This pin ties a balancing cylinder's rod to the crank of a robot's link. Measure from the middle of the rod's bearing, plus being outward.

- Bearing: bore 50 mm, inner ring 35 mm wide. It must not slide along the pin.
- Inner ear: 50 mm bore from -27.5 to -57 mm. A loose distance ring fills the gap between ear and bearing.
- Outer ear: 58 mm bore from 32 to 73 mm. Its outer face has four M8 threads on an 80 mm circle.
- Only the outer side can be reached, for fitting and for removal after years of use.
- Load: up to 120 kN across the pin, while the bearing swings.
- 600 a year.

With a support on each side, the pin bends at most with 120 x 39 x 52.5 / 91.5 = 2.7 kN m. That is 219 MPa in a 50 mm section, well within heat-treated 42CrMo4. It is turned from bar, and the two fits are ground.

The pin is stepped, 50 mm through the bearing and inner ear and 58 mm in the outer ear. The smaller end passes the outer bore freely, so the fits in both ears engage only over the last 55 mm of the push. The step also stops the bearing's inner ring against the distance ring, with 0.1 mm of play.

A head 100 mm across and 8 thick lies on the outer ear. Four M8 screws keep the pin from turning or creeping out. An M12 thread in its centre takes a puller. The inner end tapers over 4 mm, which helps it find the far bore.

The part in CadQuery (millimetres):

```python
"""Crank pin."""

import math
import cadquery as cq

SLIP = 0.02
PITCH = {12: 1.75}
CLEAR = {8: 9}
TAP_DRILL = {12: 10.2}

BALANCER_Y = -295
EAR_FACE = 368
CRANK_PIN_R = 25
CRANK_STEP_R = 29
CRANK_BEARING = (50, 75, 35, 28, 66)
EAR_OUT = EAR_FACE + BALANCER_Y
CRANK_HALF = CRANK_BEARING[2] / 2
CRANK_PIN = [
    (0, -55),
    (CRANK_PIN_R - 1.5, -55),
    (CRANK_PIN_R - SLIP / 2, -51),
    (CRANK_PIN_R - SLIP / 2, CRANK_HALF + 0.1),
    (CRANK_STEP_R - 0.5, CRANK_HALF + 0.1),
    (CRANK_STEP_R - SLIP / 2, CRANK_HALF + 2),
    (CRANK_STEP_R - SLIP / 2, EAR_OUT),
    (50, EAR_OUT),
    (50, EAR_OUT + 7),
    (49, EAR_OUT + 8),
    (0, EAR_OUT + 8),
]

part = cq.Workplane("XZ").polyline(CRANK_PIN).close().revolve(360, (0, 0, 0), (0, 1, 0))

# screws
part = (
    part.faces(">Z")
    .workplane(origin=(0, 0, 0))
    .polarArray(40, 45, 360, 4)
    .hole(CLEAR[8], 8 + 1)
)

# puller thread
drill_r = TAP_DRILL[12] / 2
deep = 20 + 3 * PITCH[12]
puller_thread = (
    cq.Workplane("XZ", origin=(0, 0, EAR_OUT + 8))
    .polyline([
        (0, -deep - drill_r * math.tan(math.radians(20))),
        (drill_r, -deep),
        (drill_r, -20),
        (12 / 2, -20),
        (12 / 2, 2),
        (0, 2),
    ])
    .close()
    .revolve(360, (0, 0, 0), (0, 1, 0))
)

result = part.cut(puller_thread)
```
